Design the middle of a servo motor's housing, which holds the steel stator core, takes its 14.7 Nm peak reaction and leads away about 120 W; 20,000 a year. Measured from the rear joint face, the core runs from 4.5 to 53.85 mm, is 91.1 mm across and has a tab 3.95 mm wide reaching 46.25 mm from the axis at 60° from x toward y, and the front joint lies at 58.5 mm. End brackets enter 4.2 mm at each end, with pilots of 91.97 mm in front and 89.97 mm behind, each carrying a 1 mm O-ring on a 92 mm diameter, and are held by four M5 screws an end, at (-28.8, -45) and its quarter turns, reaching in about 12 mm; a lug on the rear one, 2.2 mm wide and 5 mm high, sets its angle; it stands at x = -18 mm, beside the screw at y = -45 mm, and its round inner end reaches in to y = -45.3 mm. The joints must hold IP67 with the core at 100 °C.

The section is the same from end to end, so I extrude it in 6063-T6 and saw it to length. Cooling ribs 2 mm thick and the four screw bosses come with the profile. So do the screws' 4.2 mm tapping holes, which only need threading 14 mm deep from each end.

The bore is 91 mm, giving a 0.1 mm shrink fit. Warming by 80 K takes back 91 x 11.6 x 10⁻⁶ x 80 = 0.08 mm, so the fit alone can't be trusted with the torque. A broached keyway, 4 mm wide, takes the core's tab. It lies in front of a screw boss, where the wall is thickest.

The keyway neither steadies the core nor carries its heat. A core 0.05 mm small in a bore 0.035 mm large starts with a fit of only 0.015 mm, and is 0.07 mm loose at 100 °C. So the core must be shrunk in over a film of retaining compound, which holds it and fills the gap.

The keyway runs the full length, and with a larger reach it would cut a leak path past the seals. Its corners stop 46.4 mm from the axis, 0.3 mm inside the 93.5 mm sealing wall of both O-ring glands.

Behind, the bore steps down to 90 mm, and the core stops on that step. A slot 5.3 mm deep, cut through one rib into the barrel's surface, receives the lug.

The model, in build123d:

```python
"""Frame."""

from functools import cache
from math import cos, radians, sin
from build123d import *

COVER_LEN = 35
PLATE_LEN = 9
REAR_LEN = 32.5
FRAME_LEN = 58.5
PLATE_Z = COVER_LEN
REAR_Z = PLATE_Z + PLATE_LEN
FRAME_Z = REAR_Z + REAR_LEN
STOCK = 0.5  # on cast and extruded faces that are machined
EDGE = 0.3  # the smaller lead-in
TAP_DRILL = {2.5: 2.05, 3: 2.5, 4: 3.3, 5: 4.2, 8: 6.8}
SIDES = (0, 90, 180, 270)
CORNER = 33  # ribs and screw bosses are drawn from this far off the axis, inside the barrel
FRAME_W = 99
BARREL_D = 98
RIB_T = 2
RIB_PITCH = 7.2
RIB_STEPS = (-2.5, -1.5, 1.5, 2.5, 3.5, 4.5)
RIB_EDGE_R = 0.4
FLUTE_PITCH = 1.6
FLUTE_R = 0.5
FLUTE_DEPTH = 0.4
FACE_FLUTES = 5
SIDE_FLUTES = 6
TIE = (-4 * RIB_PITCH, -45)  # body screws, one to a side
TIE_SCREW = 5
TIE_BOSS_W = RIB_PITCH + RIB_T
TIE_THREAD = 14
KEY_LUG_X = RIB_STEPS[0] * RIB_PITCH  # the rear bracket's lug clocks the frame in this rib
KEY_LUG_H = 5
KEY_LUG_Y = -46.4  # centre of its round inner end
KEY_SLOT_W = 2.381
KEY_SLOT_DEPTH = KEY_LUG_H + 0.3
FRAME_BORE = 91
FRAME_SEAT_D = 92  # for the front bracket's pilot
FRAME_STEP_D = 90  # for the rear bracket's pilot; the core stops on this step
PILOT_H = 4.2
CORE_GAP = 0.3  # to the rear pilot; the front one leaves 0.45, and the core is stacked to its height within 0.2
FRAME_GLAND_D = 93.5
FRAME_GLAND_W = 1.4
FRAME_KEYWAY = (4, 46.4)  # width and reach; the core's tab finds it 3 mm before the fit begins, and bears on the whole stack's length
FRAME_KEYWAY_ANGLE = 60  # behind a tooth, and in front of a screw boss
STACK_Z = FRAME_Z + PILOT_H + CORE_GAP
UP = (Align.CENTER, Align.CENTER, Align.MIN)


def turned(point, angle):
    """A point turned about the axis."""
    x, y, a = *point, radians(angle)
    return x * cos(a) - y * sin(a), x * sin(a) + y * cos(a)


def around(point, angles=SIDES):
    return [turned(point, a) for a in angles]


def section(points):
    """Half section of a round shape, from (diameter, z) points."""
    with BuildSketch(Plane.XZ) as half:
        with BuildLine():
            Polyline([(d / 2, z) for d, z in points], close=True)
        make_face()
    return half.sketch


def patch(x0, x1, y0, y1, r=0):
    with BuildSketch() as outline:
        with Locations(((x0 + x1) / 2, (y0 + y1) / 2)):
            RectangleRounded(abs(x1 - x0), abs(y1 - y0), r) if r else Rectangle(abs(x1 - x0), abs(y1 - y0))
    return outline.sketch


FRAME_STEP_Z = STACK_Z - FRAME_Z
FRAME_SEAT_DEPTH = PILOT_H + 0.1


def frame_mouth(seat, depth):
    """Gland and pilot seat at one end, as diameter and depth from the face."""
    return [(FRAME_GLAND_D + 2 * EDGE, 0), (FRAME_GLAND_D, EDGE), (FRAME_GLAND_D, FRAME_GLAND_W), (seat + 2 * EDGE, FRAME_GLAND_W), (seat, FRAME_GLAND_W + EDGE), (seat, depth)]


FRAME_REAR_MOUTH = frame_mouth(FRAME_STEP_D, FRAME_STEP_Z)
FRAME_FRONT_MOUTH = frame_mouth(FRAME_SEAT_D, FRAME_SEAT_DEPTH)
FRAME_CORE_SEAT = [(FRAME_BORE + 2 * EDGE, FRAME_SEAT_DEPTH), (FRAME_BORE, FRAME_SEAT_DEPTH + EDGE), (FRAME_BORE, FRAME_LEN - FRAME_STEP_Z)]


@cache
def frame_section():
    """The extrusion: a barrel with ribs, a fluted screw boss and a fluted end rib on each side."""
    edge, root, sunk = -FRAME_W / 2, -CORNER, FLUTE_R - FLUTE_DEPTH
    flank = RIB_STEPS[-1] * RIB_PITCH + RIB_T / 2
    with BuildSketch() as side:
        for step in RIB_STEPS:
            add(patch(step * RIB_PITCH - RIB_T / 2, step * RIB_PITCH + RIB_T / 2, edge, root, RIB_EDGE_R))
        add(patch(TIE[0] - TIE_BOSS_W / 2, TIE[0] + TIE_BOSS_W / 2, edge, root, RIB_EDGE_R))
        with Locations((TIE[0], edge - sunk)):
            with GridLocations(FLUTE_PITCH, 0, FACE_FLUTES, 1):
                Circle(FLUTE_R, mode=Mode.SUBTRACT)
        with Locations((0, edge + FLUTE_PITCH * (SIDE_FLUTES + 1) / 2)):
            with GridLocations(2 * (flank + sunk), FLUTE_PITCH, 2, SIDE_FLUTES):
                Circle(FLUTE_R, mode=Mode.SUBTRACT)
    with BuildSketch() as profile:
        Circle(BARREL_D / 2)
        with PolarLocations(0, 4):
            add(side.sketch)
        fillet([v for v in profile.vertices() if abs(Vector(v).length - BARREL_D / 2) < 1e-4], RIB_EDGE_R)
        Circle(FRAME_STEP_D / 2 - STOCK, mode=Mode.SUBTRACT)
        with Locations(around(TIE)):
            Circle(TAP_DRILL[TIE_SCREW] / 2, mode=Mode.SUBTRACT)
    return profile.sketch


with BuildPart() as frame:
    extrude(frame_section(), FRAME_LEN, dir=(0, 0, 1))
    revolve(section([(0, FRAME_LEN), *((d, FRAME_LEN - z) for d, z in FRAME_FRONT_MOUTH + FRAME_CORE_SEAT), *FRAME_REAR_MOUTH[::-1], (0, 0)]), Axis.Z, mode=Mode.SUBTRACT)
    with Locations([(x, y, z) for x, y in around(TIE) for z in (0, FRAME_LEN - TIE_THREAD)]):
        Cylinder(TIE_SCREW / 2, TIE_THREAD, align=UP, mode=Mode.SUBTRACT)
    with BuildSketch():  # keyway for the core's tab; it stays inside both glands
        add(patch(0, FRAME_KEYWAY[1], -FRAME_KEYWAY[0] / 2, FRAME_KEYWAY[0] / 2), rotation=FRAME_KEYWAY_ANGLE)
    extrude(amount=FRAME_LEN, mode=Mode.SUBTRACT)
    with BuildSketch():  # slot for the rear bracket's lug
        with Locations((KEY_LUG_X, KEY_LUG_Y - 3)):
            SlotCenterToCenter(6, KEY_SLOT_W, rotation=90)
    extrude(amount=KEY_SLOT_DEPTH, mode=Mode.SUBTRACT)

result = frame.part
```
